- Supports the back of a rotary shaft seal, so that sea pressure can't push the seal inward.
- Datum: the seal's back face, on the shaft's axis.
- Seal: 10 mm inside, 24 mm outside, soft rubber, with 30 bar on its far side.
- Shaft: 10 mm, turning slowly and not all the way round; it must not rub.
- The seal's 24 mm bore steps down to a 22 mm bearing seat behind the ring. The depth of that step will be made to suit.
- A collar on the shaft, 12.5 mm across, starts 3 mm behind the datum.
- The ring goes in by hand before the seal.
- 30 a year.

On the seal's area the sea pushes with 3 × π/4 × (24² − 10²) = 1,120 N. Without support, the rubber would have to span 6 mm from the housing's step to the shaft.

A plain washer does the job if its gaps are small. I turn it from 316 bar, 10.3 mm inside and 23.9 outside, drilled and parted off in one chucking so that both diameters run true. That leaves 0.15 mm round the shaft: no rubbing, and little room for rubber to creep in. The edges toward the seal stay sharp for the same reason, since a chamfer would open a wedge. Those at the back are broken by 0.3 mm.

It rests only on the narrow step at its rim, so it bends like a plate with a hole. At 2.5 mm thick the stress at the hole is about 95 MPa, under half of what 316 bears, and 0.5 mm remains to the collar. On the step the pressure is about 25 MPa.

The part in CadQuery (millimetres):

```python
"""Backup ring."""

import cadquery as cq

POD_BACKUP = (10.3, 23.9, 2.5)  # this ring takes the 1,120 N that 30 bar put on the seal

d_in, d_out, height = POD_BACKUP
edge = 0.3

backup = (
    cq.Workplane("XY")
    .circle(d_out / 2)
    .circle(d_in / 2)
    .extrude(height)
    .faces(">Z")
    .edges()
    .chamfer(edge)  # its edges toward the seal stay sharp
)

result = backup
```
